The leads of a drone's motor drop through a window into the hollow arm, and rain must not follow them.

Requirements:
- The window is 25 × 13 mm with 3.5 mm corners, through 10.5 mm of metal. The motor's flat face covers it on top, all but the motor's mouth, an opening of 7 × 14 mm right over the leads' row, from which they come and rain can too.
- Three leads, each 3.5 mm thick, pass side by side across the window's width. Their row is 9 mm from the window's centre, towards one end.
- The leads already carry a plug of 22 × 8.5 mm, which goes through the window first. The part must then go round the leads.
- It must stay in place by itself, must not chafe the leads and must not hold the motor off its seat.
- A dealer must be able to take it out and use it again.
- 800 a year.

Soft foam fills an odd-shaped gap without tight tolerances and can't cut the leads. It is closed-cell EPDM, which doesn't soak up water. I cut the bush by laser from 8 mm foam sheet, so no tool is needed.

The outline is the window's, 0.5 mm larger all round: 26 × 14 mm. Squeezed in, it holds itself and seals against the edges. It fills 8 of the window's 10.5 mm, so it ends 2.5 mm short of the motor's face and can't lift it.

Each lead has its own hole, 3 mm for a lead of 3.5 mm, so the foam grips it lightly. The holes' centres are 3.5 mm apart, as the leads lie, and a 0.5 mm cut along the row joins them. The plug is far too large for a hole, so a slit runs from the middle one to the near end of the bush. The fitter opens the slit, lays the leads in, the outer two first, and pushes the bush home, where the window presses the slit shut.

One plain slot for the whole row would be simpler, but it wouldn't keep the rain out. Its straight sides wouldn't fill the valleys between the round leads, and would leave four gaps right through the foam, each up to 1.7 mm wide and 1.5 mm deep. The foam between the three holes fills the valleys.

CAD program (FreeCAD, mm):

```python
"""Lead bush."""

import FreeCAD as App
import Part
from FreeCAD import Vector

LEAD_X = -15
LEAD_D = 3.5
LEAD_WINDOW, LEAD_WINDOW_X = (25, 13, 3.5), -6  # length, width and corner of the window in seat and tube: it lies under the mouth and passes the motor's plug
BUNG_T = 8


def lead_window(height, grown=0):
    """In the motor's x and y."""
    length, width, r = LEAD_WINDOW
    length, width = length + 2 * grown, width + 2 * grown
    window = Part.makeBox(length, width, height, Vector(LEAD_WINDOW_X - length / 2, -width / 2, 0))
    corners = [e for e in window.Edges if e.BoundBox.ZLength > height / 2]
    return window.makeFillet(r + grown, corners)


def make_lead_bush():
    """It fills the window and the valleys between the leads, and keeps rain out of the arm. The motor's leads are laid into it through its slit, and it ends short of the motor's face."""
    cuts = []
    for y, seam in ((-LEAD_D, 90), (0, 90), (LEAD_D, -90)):  # each hole's seam lies where the next hole joins it
        hole = Part.makeCylinder((LEAD_D - 0.5) / 2, BUNG_T)
        hole.Placement = App.Placement(Vector(LEAD_X, y, 0), App.Rotation(Vector(0, 0, 1), seam))
        cuts.append(hole)
    # joins the holes, so that the outer leads can be laid in
    cuts.append(Part.makeBox(0.5, 2 * LEAD_D, BUNG_T, Vector(LEAD_X - 0.25, -LEAD_D, 0)))
    cuts.append(Part.makeBox(LEAD_WINDOW[0], 0.5, BUNG_T, Vector(LEAD_X - LEAD_WINDOW[0], -0.25, 0)))
    return lead_window(BUNG_T, 0.5).cut(cuts)


result = make_lead_bush()
Part.show(result)
```
